An insulating sheet stands upright between two phases of a 38 kV breaker, and something has to hold it to the steel floor. The sheet is 4 mm thick, 1100 mm long and weighs about 7 kg. Measured from the floor and the sheet's middle plane, its lower edge is 56 mm up, its top 956 mm, and three M8 bolts pass through it 96 mm up, 360 mm apart. The floor has two M8 clearance holes, 540 mm apart and 32 mm to one side.

Other feet on the floor leave 97 mm to each side. Live metal begins 448 mm up, and anything earthed must stay 320 mm away. Someone at work may push the top edge with 50 N. Yearly quantity: 600.

One folded angle along the sheet does the job: an upright leg for its bolts and a foot for the floor's. It is laser-cut with all its holes from 2.5 mm S235, bent once and zinc plated.

The length is 770 mm, which carries 25 mm past the outer bolts. The upright is 126 mm high, 30 mm above the bolts, so it backs the sheet over its lowest 70 mm. Steel that ends there is still 322 mm below live metal.

The foot reaches 48 mm from the sheet's middle, well inside the 97 mm, and leaves room for a spanner beside the upright. A push of 50 N at the top makes about 48 N m; spread over the whole fold that is 48,000/(770 × 2.5²/6) = 60 MPa. Only two bolts hold the foot, though, and the stress near them is several times higher, so the push has to be tested. All holes are 9 mm, so M8 bolts have play to set the sheet straight.

The part in build123d (millimetres):

```python
"""Barrier angle."""

import math
from build123d import *

X, Y, Z = Vector(1, 0, 0), Vector(0, 1, 0), Vector(0, 0, 1)


def spaced(count, pitch, middle=0):
    return [middle + (k - (count - 1) / 2) * pitch for k in range(count)]


CLEAR = {4: 4.5, 5: 5.5, 6: 6.6, 8: 9, 10: 11, 12: 13.5, 16: 17.5}
FLOOR_Z = 990
WALL_T, WALL_R = 2.5, 2.5  # sheet and inside bend radius
DECK_T = 4
FLOOR_TOP = FLOOR_Z + DECK_T
PHASES = spaced(3, 475)
BARRIERS = spaced(2, PHASES[2])
BARRIER_SIZE = (1100, 900, 4)
BARRIER_BOLTS = spaced(3, 360)
BARRIER_BOLT_Z = 1090
BARRIER_FEET = [(x + 32, y) for x in BARRIERS for y in spaced(2, 540)]


def at(point, z_dir=Z, x_dir=None):
    return Plane(point, x_dir or (Y if abs(z_dir.X) > 0.9 else X), z_dir).location


def outline(corners, plane=Plane.XY):
    """A polygon of corners (u, v) or (u, v, radius)."""
    with BuildSketch(plane) as shape:
        Polygon(*[corner[:2] for corner in corners], align=None)
        for radius in sorted({corner[2] for corner in corners if len(corner) > 2}):
            points = shape.vertices()
            fillet([min(points, key=lambda p: math.dist((p.X, p.Y), corner[:2])) for corner in corners if corner[2:] == (radius,)], radius)
    return shape.sketch


def folded(line, t, r, plane=Plane.XY):
    """The section of a bent sheet: one face follows the line, and the metal lies to its left."""
    points = [Vector(p) for p in line]
    lefts = [Z.cross(b - a).normalized() for a, b in zip(points, points[1:])]
    face, back = [], []
    for point, before, after in zip(points, lefts[:1] + lefts, lefts + lefts[-1:]):
        turn = before.cross(after).Z
        radii = ((), ()) if abs(turn) < 1e-6 else ((r + t,), (r,)) if turn > 0 else ((r,), (r + t,))
        behind = point + (before + after) * (t / (1 + before.dot(after)))
        face.append((point.X, point.Y, *radii[0]))
        back.append((behind.X, behind.Y, *radii[1]))
    return outline(face + back[::-1], plane)


def drill(d, points, along=Z, depth=None):
    """Holes through all, or to a depth from the points."""
    with Locations(*[at(point, along) for point in points]):
        Hole(d / 2, depth)


face = BARRIER_SIZE[2] / 2
with BuildPart() as piece:
    extrude(folded([(face, BARRIER_BOLT_Z - FLOOR_TOP + 30), (face, 0), (48, 0)], WALL_T, WALL_R, Plane.XZ), BARRIER_BOLTS[-1] + 25, both=True)
    drill(CLEAR[8], [(0, y, BARRIER_BOLT_Z - FLOOR_TOP) for y in BARRIER_BOLTS], X)
    drill(CLEAR[8], [(x - BARRIERS[0], y) for x, y in BARRIER_FEET[:2]])

result = piece.part
```
